Two gears in a valve actuator each turn on a fixed axle of this kind, which makes 4,000 a year. The gear has a sintered bronze bush, 8 mm bore and 10 long, and runs on a 0.5 mm shim on the front of a 5 mm steel plate. The plate has a 7 mm hole for the axle. Behind it, in line, the aluminium housing has a 7 mm H7 hole, 7 mm deep. The two axles must also locate the plate on the housing, and the plate must lift off with its gears for service. Tooth forces load the gear's middle with up to 360 N sideways.

One turned and ground pin does both jobs, which saves separate dowels and puts the location right at the gear centres. It is 42CrMo4, for a hard, smooth track under the bush.

The running end is 7.96 mm across and 10 mm long. Its step rests on the plate's front and sets the depth. Behind it, 7.03 mm presses into the plate. The nose is 6.97 mm, so it slides into the housing and comes out again with the plate. It reaches 6 mm in, 1 mm short of the end of the H7 bore, and a tapered tip finds the hole.

The load acts 5.5 mm above the plate. At the 7.03 mm section the bending stress is 360 × 5.5 / 34 = 58 MPa, which is low for this steel.

The model, in FreeCAD:

```python
"""Long axle. Its nose dowels the gear plate to the housing."""

import FreeCAD as App
import Part
from FreeCAD import Vector

RIM_H = 5
AXLE_D = 8
AXLE_SEAT = 7
AXLE_NOSE = 6
BUSH = (8, 12, 10)


def spin(profile):
    """Revolves (radius, height) corners about the Z axis."""
    points = [Vector(r, 0, z) for r, z in profile]
    section = Part.Face(Part.makePolygon(points + points[:1]))
    return section.revolve(Vector(0, 0, 0), Vector(0, 0, 1), 360)


AXLE_PRESS, AXLE_SLIP, AXLE_RUN = AXLE_SEAT / 2 + 0.015, AXLE_SEAT / 2 - 0.015, AXLE_D / 2 - 0.02
AXLE_HEAD = [(AXLE_PRESS, 0.7 - RIM_H), (AXLE_PRESS, 0), (AXLE_RUN, 0), (AXLE_RUN, BUSH[2] - 0.4), (AXLE_RUN - 0.4, BUSH[2])]
LONG_AXLE = [(AXLE_SLIP - 0.5, -RIM_H - AXLE_NOSE), (AXLE_SLIP, 1 - RIM_H - AXLE_NOSE), (AXLE_SLIP, 0.3 - RIM_H), *AXLE_HEAD]

result = spin(LONG_AXLE + [(0, LONG_AXLE[-1][1]), (0, LONG_AXLE[0][1])])
Part.show(result)
```
